A hand-moved control arm stands on this foot, screwed to a console in a dry cabin; 150 are needed a year, and rough hands load it with 12.6 N·m. Measured from the console face and the yaw axis, it takes four M4 screws on a 45 mm circle, on the x and y axes; a flush closing plate (2 mm thick, 52.6 across, cut flat at y = -19) with M2 screws at (±22, ±7); and a 36 mm wide circuit board, top at z = 9.6, with M2 screws at (±15.5, 0). Two push-pull sockets face -y at x = ±13.5 (9.1 mm holes, flats 8.3 apart, 11 mm rear flanges, 12 mm front nuts), and a collar at z = 15.5 surrounds a 25.96 mm pilot with a flat at y = -12.25, which four M2.5 screws, on the diagonals at 15.8 mm radius, draw down.

The foot has to be a screw block, a socket panel and an electronics box at once, so I mill it from 6061-T6 plate in three set-ups: top, underside and socket side.

A 55.5 mm ring surrounds a 38.4 mm square cavity, which leaves room for the M4 threads in the rim. They reach 11 mm above the console; even if one screw took the whole moment over the 50 mm to the far rim, it would see only 250 N.

The sockets sit in a boss at mid height. Their nuts lie in 13 mm counterbores, which leave 1.25 mm of metal above and below within the 15.5 mm height, behind the boss's rounded edge. The sockets enter from the cavity, through 11.3 mm chambers that clear their flanges.

The cavity's roof is 2 mm thick. Its 26 mm hole has a flat at 12.3 mm, so the pilot fits one way round. Two posts, joined to the cavity's walls, come down from the roof to carry the board.

CAD program (CadQuery, mm):

```python
"""Base."""

import math
import cadquery as cq

BOLT_ANGLES = (45, 135, 225, 315)
M2 = 2
M25_CLEAR = 2.9
M4 = 4
BASE_OD, BASE_HEIGHT, BASE_CHAMFER, BASE_FOOT = 55.5, 15.5, 1.3, 0.5
BOSS_FACE, SOCKET_SPACING, BOSS_ROUND, BOSS_BLEND = 33, 27, 1, 2.1
SOCKET_HOLE, SOCKET_FLATS = 9.1, 8.3  # panel cut-out of a size 0B push-pull socket
SOCKET_RECESS, SOCKET_RECESS_DEPTH, SOCKET_WALL = 13, 2.4, 5.4  # the socket's nut fills the recess to 0.4 under the face
DIVIDER = (7.5, 1, 0.2)  # length, width and depth of the groove between the sockets
FLANGE_CHAMBER, FLANGE_CHAMBER_END = 11.3, 16.5
CAVITY, CAVITY_CORNER, ROOF = 38.4, 2.2, 13.5
POST_SPACING, POST, POST_END, POST_THREAD = 31, 5.2, 9.6, 4.2
MOUNT_CIRCLE = 45
MOUNT_DEPTH = 11
PLATE_OD = 53
PLATE = 2
PLATE_THREAD = 6
PLATE_SCREWS = [(x, y) for x in (-22, 22) for y in (-7, 7)]
PILOT = 26
PILOT_FLAT = 12.3
YAW_BOLT_RADIUS = 15.8


def polar(radius, angle):
    return radius * math.cos(math.radians(angle)), radius * math.sin(math.radians(angle))


def ring_of(radius, angles):
    return [polar(radius, a) for a in angles]


def turned(points):
    """A turned piece, from the (radius, z) corners of its half section."""
    return cq.Workplane("XZ").polyline(points).close().revolve(360, (0, 0, 0), (0, 1, 0))


def flatted(diameter, flat):
    """A circle with a flat square to y, at this distance from its centre on the -y side."""
    half = math.sqrt((diameter / 2) ** 2 - flat ** 2)
    return cq.Workplane("XY").moveTo(half, -flat).threePointArc((0, diameter / 2), (-half, -flat)).close()


def drilled(diameter, depth, points, start=0):
    """Blind holes from z = start upward, with the drill's point."""
    hole = turned([(0, 0), (diameter / 2, 0), (diameter / 2, depth), (0, depth + 0.18 * diameter)]).val()
    return cq.Workplane("XY", origin=(0, 0, start)).pushPoints(points).eachpoint(lambda loc: hole.moved(loc))


SOCKET_LEVEL = BASE_HEIGHT / 2
SOCKET_SEAT = BOSS_FACE - SOCKET_RECESS_DEPTH
SOCKET_PLACES = [(x * SOCKET_SPACING / 2, SOCKET_LEVEL) for x in (-1, 1)]
MOUNT_HOLES = ring_of(MOUNT_CIRCLE / 2, (0, 90, 180, 270))
POSTS = [(x * POST_SPACING / 2, 0) for x in (-1, 1)]
YAW_BOLTS = ring_of(YAW_BOLT_RADIUS, BOLT_ANGLES)


def on_boss_root(edge):
    """Whether an edge lies where the boss leaves the round body."""
    p = edge.positionAt(0.3)
    return abs(math.hypot(p.x, p.y) - BASE_OD / 2) < 0.01 and -0.01 < p.z < BASE_HEIGHT + 0.01 and p.y < 0


def base_skin():
    boss = (
        cq.Workplane("XZ", origin=(0, 0, SOCKET_LEVEL))
        .slot2D(SOCKET_SPACING + BASE_HEIGHT, BASE_HEIGHT)
        .extrude(BOSS_FACE)
        .faces("<Y").edges().fillet(BOSS_ROUND)
    )
    reach = BASE_OD / 2 + BOSS_BLEND * 2
    envelope = turned([(0, 0), (BASE_OD / 2 - BASE_FOOT, 0), (reach, BASE_FOOT + BOSS_BLEND * 2),
                       (reach, BASE_HEIGHT - BASE_CHAMFER - BOSS_BLEND * 2),
                       (BASE_OD / 2 - BASE_CHAMFER, BASE_HEIGHT), (0, BASE_HEIGHT)])
    return (
        cq.Workplane("XY", origin=(0, 0, SOCKET_LEVEL - BASE_HEIGHT))
        .circle(BASE_OD / 2)
        .extrude(2 * BASE_HEIGHT)
        .rotate((0, 0, 0), (0, 0, 1), 90)
        .union(boss)
        .edges().filter(on_boss_root).fillet(BOSS_BLEND)
        .intersect(envelope)
        .union(boss)
    )


def cavity(height):
    return cq.Workplane("XY").rect(CAVITY, CAVITY).extrude(height).edges("|Z").fillet(CAVITY_CORNER)


def socket_bore(diameter, start, end):
    return cq.Workplane("XZ").workplane(offset=start).pushPoints(SOCKET_PLACES).circle(diameter / 2).extrude(end - start)


posts = (
    cq.Workplane("XY")
    .pushPoints([(x + math.copysign(POST, x), y) for x, y in POSTS])
    .slot2D(3 * POST, POST)
    .extrude(ROOF)
)
post_cavity = (
    cavity(ROOF)
    .cut(posts)
    .edges("|Z")
    .filter(lambda e: abs(abs(e.Center().x) - CAVITY / 2) < 0.01 and abs(e.Center().y) < POST)
    .fillet(CAVITY_CORNER)
)

socket_flats = (
    cq.Workplane("XZ")
    .workplane(offset=SOCKET_SEAT - SOCKET_WALL)
    .pushPoints(SOCKET_PLACES)
    .rect(SOCKET_FLATS, 2 * SOCKET_HOLE)
    .extrude(SOCKET_WALL)
)
socket_holes = socket_bore(SOCKET_HOLE, SOCKET_SEAT - SOCKET_WALL, SOCKET_SEAT).intersect(socket_flats)

divider = (
    cq.Workplane("XZ", origin=(0, -BOSS_FACE, SOCKET_LEVEL))
    .slot2D(DIVIDER[0], DIVIDER[1], 90)
    .extrude(-DIVIDER[2])
)

base = (
    base_skin()
    .cut(flatted(PLATE_OD, CAVITY / 2).extrude(PLATE))
    .cut(cavity(POST_END))
    .cut(post_cavity)
    .cut(flatted(PILOT, PILOT_FLAT).extrude(BASE_HEIGHT))
    .cut(cq.Workplane("XY").pushPoints(YAW_BOLTS).circle(M25_CLEAR / 2).extrude(BASE_HEIGHT))
    .cut(drilled(M4, MOUNT_DEPTH, MOUNT_HOLES))
    .cut(drilled(M2, PLATE_THREAD, PLATE_SCREWS, PLATE))
    .cut(drilled(M2, POST_THREAD, POSTS, POST_END))
    .cut(socket_bore(SOCKET_RECESS, SOCKET_SEAT, BOSS_FACE))
    .cut(socket_holes)
    .cut(socket_bore(FLANGE_CHAMBER, FLANGE_CHAMBER_END, SOCKET_SEAT - SOCKET_WALL))
    .cut(divider)
)

result = base
```
